Inside a sealed box on a drone, one conductor for each pole shares the battery's current among four rotor drives, so 4,000 are needed a year. Along its line from the battery's M6 post as datum, the drives' M6 posts stand at 46 and 74 mm to both sides, all with shoulders at one height and 11 mm of thread; the other pole's conductor runs parallel, 18 mm away, and at least 3 mm of air must remain between them. Hover takes 180 A in all, shared equally, and full thrust 480 A for seconds, with no cooling air.

All five posts lie on one line at one height, so a straight flat bar does it: copper, sawn to 162 mm, drilled and tinned so that the joints stay bright.

The section is 14 × 3 mm. Two parallel bars then keep 4 mm of air between them. Each half carries 90 A in hover, or 2.1 A/mm², and about 4 A/mm² beside a hole, where 22 mm² remains. Along the bar's length that makes some 0.4 W, and about 2.5 W at full thrust, which lasts only seconds.

Holes are 6.6 mm, for easy fitting over five posts at once. At 3 mm thick, the bar leaves 8 mm of thread for a nut.

CAD program (build123d, mm):

```python
"""Busbar."""

from build123d import *

DECK_T = 2.5
BUS_SIZE = (162, 14, 3)
BUS_HOLE = 6.6
OUTLETS_X = (-74, -46, 46, 74)
OUTLET_W = 22
INLET_W = 40
CENTRED_UP = (Align.CENTER, Align.CENTER, Align.MIN)


def bore(d, start, end, mode=Mode.SUBTRACT, d_end=None):
    """A round hole, or with Mode.ADD a boss, between two points."""
    axis = Vector(end) - Vector(start)
    plane = Plane(start, z_dir=axis)
    add(Solid.make_cone(d / 2, d_end / 2, axis.length, plane) if d_end else Solid.make_cylinder(d / 2, axis.length, plane), mode=mode)


def drill_sheet(holes, thickness=DECK_T):
    for (x, y), d in holes:
        bore(d, (x, y, 0), (x, y, thickness))


PANELS = [*((x, OUTLET_W) for x in OUTLETS_X), (0, INLET_W)]  # the four drives' outlets, then the pack's inlet

with BuildPart() as bar:
    Box(*BUS_SIZE, align=CENTRED_UP)
    drill_sheet([((x, 0), BUS_HOLE) for x, width in PANELS], BUS_SIZE[2])

result = bar.part
```
